Lower shell of a 490 g light show quadcopter, which lands on it. Datum: centre of the landing face, z up, mm.
- A lamp, 74 across, shines down from z 28 and must be seen from below and the side.
- Upper shell: rim at z 27, inner face 1 inside arcs of R67.1 about the centre, R80.5 about (±120, ±86) and R39.5 about (0, ±86). Its M2 inserts are at (±61.5, 0), (±37.9, ±60.1), (±27.8, ±105.4). Its key, a rib 1 thick from z 27.3 up, reaches in to R37 about (0, 86), at 65° from +x toward +y.
- Arms: undersides z 29.5.
- Frame: underside z 32.5, M2.5 nuts at (±44, 0).
- Board grommets: bore 4.4, z 38.2 to 44.2, at (±17, ±110).
- Charging contacts: shank 2.4, head 3.4 × 0.8, outer face z 1.5, at (±40, ±9). Spring pins of the aircraft below must find them.
- Ten stacked aircraft press with 48 N.
- Grass, showers. 2,000 a year.

The shell must be clear, survive landings and carry many fittings, so I mould it in clear polycarbonate with a 1.1 mm wall. The sides lean 28° from vertical, which frees them from the mould and lets the dome nest. The floor is flat for landing, with a 5 mm outer corner radius.

A lip rises inside the upper shell to z 29.5, 0.15 to 0.2 mm clear of it, so rain must climb 2.5 mm to get in. Only the notch for the upper shell's key, 1.6 mm wide, cuts the lip down to z 27. The key leaves about 0.3 mm open on each side, where a little water can get in.

Screws sit deep in channels 5 to 6 mm across, under 1.5 mm caps for the upper shell and 2 mm caps for the frame, so no head touches the ground. The board's pegs are crossed ribs instead of solid posts, which would sink. Draft makes the ribs 1.2 mm thick where they meet the 1.1 mm wall, so they still leave shallow sinks there. They measure 4.7 mm across, so the 4.4 mm grommets grip them.

Each contact is pressed into a 2.38 mm bore. Around it an oval funnel, 11 by 5 mm at the floor, guides the spring pin in.

The part in FreeCAD (millimetres):

```python
"""Dome."""

import math
import FreeCAD as App
import Part
from FreeCAD import Vector

ROTOR_X, ROTOR_Y = 120, 86
REACH = math.hypot(ROTOR_X, ROTOR_Y)
ARM_ANGLE = math.degrees(math.atan2(ROTOR_Y, ROTOR_X))
CORNERS = [("front left", -1, -1), ("front right", 1, -1), ("rear right", 1, 1), ("rear left", -1, 1)]
SCALLOP_R = 80.5
MIDDLE_R, END_R = REACH - SCALLOP_R, ROTOR_X - SCALLOP_R
WALL, DOME_WALL, DOME_FILLET, DRAFT = 1, 1.1, 0.5, 0.5
SEAM_Z = 27
LAP_Z, LAP_INSET = 26, 1.25
FLOOR_INSET, FLOOR_R = 15, 5
SHELL_SCREW_INSET, WAIST_SCREW_ANGLE, END_SCREW_ANGLE = 5.6, 17.5, 35
CHANNEL_D, CHANNEL_CAP = 5, 1.5
BOSS_D = 4.4
TAPPING_HOLE_D = 2.4
RIB_T = 0.6
KEY_ANGLE, KEY_INSET, KEY_T = 65, 2.5, 1
DOME_RIB_INSET, DOME_RIB_Y = 11, 82
STACK_X, STACK_Y = 40, 9
FUNNEL_W, FUNNEL_L = 5, 11
CONTACT_D = 2.4
CONTACT_HEAD_D = 3.4
CONTACT_HEAD_H = 0.8
CONTACT_Z = 1.5
TOWER_D, TOWER_TOP, TOWER_PLUG = 5.2, 22, 5.5
ARM_Z = 29.5
ARM_T = 3
ARM_TOP = ARM_Z + ARM_T
BOLT_HOLE_D = 2.7
PLATE_T = 1
NUT_H = 1.5
PLATE_TOP = ARM_TOP + PLATE_T
POST_X, POST_CAP = 44, 2
SPACER_H, DRIVE_T, MAIN_T = 2.5, 1, 0.8
DRIVE_Z = PLATE_TOP + NUT_H + SPACER_H
DRIVE_TOP = DRIVE_Z + DRIVE_T
GROMMET_D = 8
GROMMET_FLANGE = 2.3
GROMMET_SQUEEZE = 0.3
MAIN_Z = DRIVE_TOP + GROMMET_FLANGE
MAIN_TOP = MAIN_Z + MAIN_T
END_POST_X, END_POST_Y, PEG_GRIP, PEG_LEAD = 17, 110, 0.15, 1.5
GUIDE_Z = MAIN_TOP + GROMMET_FLANGE


def sin(a):
    return math.sin(math.radians(a))


def cos(a):
    return math.cos(math.radians(a))


def tan(a):
    return math.tan(math.radians(a))


def four(x, y):
    return [Vector(sx * x, sy * y, 0) for _, sx, sy in CORNERS]


def on_arms(r):
    return four(r * cos(ARM_ANGLE), r * sin(ARM_ANGLE))


def turned(x, y, a):
    """A place in plan, turned by a about z."""
    return App.Placement(Vector(x, y, 0), App.Rotation(Vector(0, 0, 1), a))


def placed(shape, places):
    """Copies of a shape at the places."""
    return [shape.transformed(place.toMatrix()) for place in places]


ARM_HEADINGS = [math.degrees(math.atan2(p.y, p.x)) for p in on_arms(1)]
FRAME_POSTS = [Vector(-POST_X, 0, 0), Vector(POST_X, 0, 0)]
KEY = turned(0, ROTOR_Y, KEY_ANGLE)


def on_rim(inset):
    """The ten shell screws' places at an inset, each turned so that its x points out through the wall."""
    spots = [(MIDDLE_R - inset, 0, 0), (inset - MIDDLE_R, 0, 180)]
    for x, y, a in ((ROTOR_X - (SCALLOP_R + inset) * cos(WAIST_SCREW_ANGLE), ROTOR_Y - (SCALLOP_R + inset) * sin(WAIST_SCREW_ANGLE), WAIST_SCREW_ANGLE),
                    ((END_R - inset) * cos(END_SCREW_ANGLE), ROTOR_Y + (END_R - inset) * sin(END_SCREW_ANGLE), END_SCREW_ANGLE)):
        spots += [(x, y, a), (-x, y, 180 - a), (-x, -y, 180 + a), (x, -y, -a)]
    return [turned(x, y, a) for x, y, a in spots]


def drafted(d, z0, z1, draft=DRAFT):
    """A round boss or core pin: d across at z0, and growing toward z1."""
    height = abs(z1 - z0)
    return Part.makeCone(d / 2, d / 2 + height * tan(draft), height, Vector(0, 0, z0), Vector(0, 0, z1 - z0))


def rib(x0, x1, width, z0, z1):
    """A drafted rib along x: its tip is at z0 and its root at z1."""
    def outline(grow, z):
        y = width / 2 + grow
        points = [Vector(x0 - grow, -y, z), Vector(x1 + grow, -y, z), Vector(x1 + grow, y, z), Vector(x0 - grow, y, z)]
        return Part.makePolygon(points + points[:1])

    return Part.makeLoft([outline(0, z0), outline(abs(z1 - z0) * tan(DRAFT), z1)], True, True)


def plan():
    """Points round the shells' plan, each with its inward direction."""
    quarter = [(MIDDLE_R * cos(a), MIDDLE_R * sin(a), -cos(a), -sin(a)) for a in (ARM_ANGLE * k / 5 for k in range(5))]
    quarter += [(ROTOR_X - SCALLOP_R * cos(a), ROTOR_Y - SCALLOP_R * sin(a), -cos(a), -sin(a)) for a in (ARM_ANGLE * k / 9 for k in range(9, 0, -1))]
    quarter += [(END_R * cos(a), ROTOR_Y + END_R * sin(a), -cos(a), -sin(a)) for a in (90 * k / 9 for k in range(10))]
    half = quarter + [(-x, y, -u, v) for x, y, u, v in quarter[-2::-1]]
    whole = half + [(x, -y, u, -v) for x, y, u, v in half[-2:0:-1]]
    return whole[2:] + whole[:2]


def hull(bands):
    """A solid lofted round the plan. Its side is given as bands of (inset, z) points, from the bottom up."""
    spots, run = plan(), [0]
    for a, b in zip(spots, spots[1:] + spots[:1]):
        run.append(run[-1] + math.dist(a[:2], b[:2]))

    def ring(inset, z):
        curve = Part.BSplineCurve()
        curve.interpolate(Points=[Vector(x + u * inset, y + v * inset, z) for x, y, u, v in spots], PeriodicFlag=True, Parameters=run)
        return Part.Wire([curve.toShape()])

    rings = [[ring(inset, z) for inset, z in band] for band in bands]
    faces = [Part.Face(rings[0][0]), Part.Face(rings[-1][-1])]
    for band in rings:
        faces += Part.makeLoft(band, False, False, False, 8).Faces
    skin = Part.makeCompound(faces)
    skin.sewShape()
    solid = Part.makeSolid(skin.Shells[0])
    if not solid.isValid():
        solid.fix(1e-7, 1e-7, 1e-7)
    return solid


def dome_hull(depth=0, above=0):
    """The dome as a solid, or what lies depth inside its skin."""
    lean = math.degrees(math.atan2(FLOOR_INSET - LAP_INSET, LAP_Z))
    flat = FLOOR_INSET + FLOOR_R * tan((90 - lean) / 2)
    corner = [(flat - (FLOOR_R - depth) * sin(a), FLOOR_R - (FLOOR_R - depth) * cos(a)) for a in ((90 - lean) * k / 4 for k in range(5))]
    knee = (LAP_INSET + depth, LAP_Z + depth * tan(lean / 2))
    return hull([corner, [corner[-1], knee], [knee, (LAP_INSET + depth - 0.05, ARM_Z + above)]])


def funnel(depth):
    """The oval hollow round a contact in the dome's floor, or what lies depth inside its skin."""
    ovals = []
    for z, width, length in ((-0.1, FUNNEL_W, FUNNEL_L), (CONTACT_Z + 0.1, CONTACT_HEAD_D - 0.2, CONTACT_HEAD_D)):
        z += depth
        oval = Part.Ellipse(Vector(0, length / 2 + depth, z), Vector(-width / 2 - depth, 0, z), Vector(0, 0, z))
        ovals.append(Part.Wire([oval.toShape()]))
    return Part.makeLoft(ovals, True, True)


def dome_channels():
    """The channels that the dome's screws and contacts lie in."""
    seat, post_seat = SEAM_Z - CHANNEL_CAP, ARM_TOP - POST_CAP
    channels = placed(drafted(CHANNEL_D, seat, -1), on_rim(SHELL_SCREW_INSET))
    channels += [drafted(CHANNEL_D + 0.4, post_seat, -1).translated(p) for p in FRAME_POSTS]
    for p in four(STACK_X, STACK_Y):
        channels.append(drafted(CONTACT_HEAD_D + 0.2, CONTACT_Z + CONTACT_HEAD_H, -1, 3).translated(p))
        channels.append(funnel(0).translated(p))
    return channels


def dome_posts():
    """The frame's two posts, each with a fillet at its foot."""
    floor = WALL / 2
    flange_r = CHANNEL_D / 2 + 2 * WALL + DOME_FILLET
    post = drafted(CHANNEL_D + 0.4 + 2 * WALL, ARM_TOP, floor)
    post = post.fuse(Part.makeCylinder(flange_r, DOME_WALL - floor, Vector(0, 0, floor))).removeSplitter()
    foot = [e for e in post.Edges
            if isinstance(e.Curve, Part.Circle) and abs(e.CenterOfMass.z - DOME_WALL) < 0.01 and e.Curve.Radius < flange_r - 0.1]
    post = post.makeFillet(DOME_FILLET, foot)
    return [post.translated(p) for p in FRAME_POSTS]


def dome_towers():
    """The contacts' towers, with their bores."""
    tower = drafted(TOWER_D, TOWER_TOP, WALL / 2).fuse(funnel(WALL))
    tower = tower.cut(drafted(CONTACT_D + 0.6, TOWER_PLUG, TOWER_TOP + 1))
    return [tower.translated(p) for p in four(STACK_X, STACK_Y)]


def dome_fittings():
    """The bosses, ribs and pegs that stand on the dome's sloping wall."""
    floor = WALL / 2
    boss = drafted(CHANNEL_D + 2 * WALL, SEAM_Z, floor).fuse(rib(1.2, 5, 4.6, SEAM_Z - 0.3, floor))

    # two of them, crossed, seat a grommet of the main board and grip it as a peg
    ledge, peg_r, tip = DRIVE_TOP - GROMMET_SQUEEZE, BOSS_D / 2 + PEG_GRIP, GUIDE_Z + GROMMET_SQUEEZE + PEG_LEAD
    side = [(GROMMET_D / 2 - 0.4, floor), (GROMMET_D / 2 - 0.8, ledge), (peg_r + 0.06, ledge), (peg_r, tip - PEG_LEAD), (peg_r - 0.9, tip)]
    points = [Vector(x, -2 * WALL, z) for x, z in side + [(-x, z) for x, z in side[::-1]]]
    end_rib = Part.Face(Part.makePolygon(points + points[:1])).extrude(Vector(0, 4 * WALL, 0))
    end_rib = end_rib.common(rib(-GROMMET_D, GROMMET_D, RIB_T, tip + 0.5, 0))

    peg = end_rib.fuse(end_rib.rotated(Vector(0, 0, 0), Vector(0, 0, 1), 90)).removeSplitter()
    inner = [e for e in peg.Edges if e.Length > ledge and math.hypot(e.CenterOfMass.x, e.CenterOfMass.y) < WALL]
    peg = peg.makeFillet(DOME_FILLET, inner)

    fittings = placed(boss, on_rim(SHELL_SCREW_INSET))
    fittings += [peg.translated(p) for p in four(END_POST_X, END_POST_Y)]
    fittings += placed(rib(MIDDLE_R - DOME_RIB_INSET, MIDDLE_R, RIB_T, ARM_Z - 0.3, floor), [turned(0, 0, a) for a in ARM_HEADINGS])
    fittings += placed(rib(END_R - DOME_RIB_INSET / 2, END_R, RIB_T, SEAM_Z, floor),
                       [turned(0, p.y, 0 if p.x > 0 else 180) for p in four(1, DOME_RIB_Y)])
    return fittings


def dome_holes():
    screw = Part.makeCylinder(TAPPING_HOLE_D / 2, CHANNEL_CAP, Vector(0, 0, SEAM_Z - CHANNEL_CAP))
    bolt = Part.makeCylinder(BOLT_HOLE_D / 2, POST_CAP, Vector(0, 0, ARM_TOP - POST_CAP))
    contact = Part.makeCylinder(CONTACT_D / 2 - 0.012, TOWER_PLUG - CONTACT_Z - CONTACT_HEAD_H, Vector(0, 0, CONTACT_Z + CONTACT_HEAD_H))
    holes = placed(screw, on_rim(SHELL_SCREW_INSET))
    holes += [bolt.translated(p) for p in FRAME_POSTS]
    holes += [contact.translated(p) for p in four(STACK_X, STACK_Y)]
    return holes


def key_notch():
    """The gap in the dome's lip for the canopy's key"""
    return rib(END_R - KEY_INSET - 0.5, END_R, KEY_T + 0.6, SEAM_Z, ARM_Z + 1).transformed(KEY.toMatrix())


def make_dome():
    above = GUIDE_Z - ARM_Z + 5
    dome = dome_hull().cut(dome_hull(DOME_WALL, above))
    # the posts' feet are flush with the floor
    dome = dome.multiFuse(dome_posts()).removeSplitter()
    # the other fittings end halfway through the wall
    middle = dome_hull(DOME_WALL / 2, above)
    dome = dome.multiFuse(dome_towers() + [fitting.common(middle) for fitting in dome_fittings()])
    dome = dome.cut(dome_channels())
    dome = dome.cut(dome_holes())
    return dome.cut(key_notch())


result = make_dome()
Part.show(result)
```
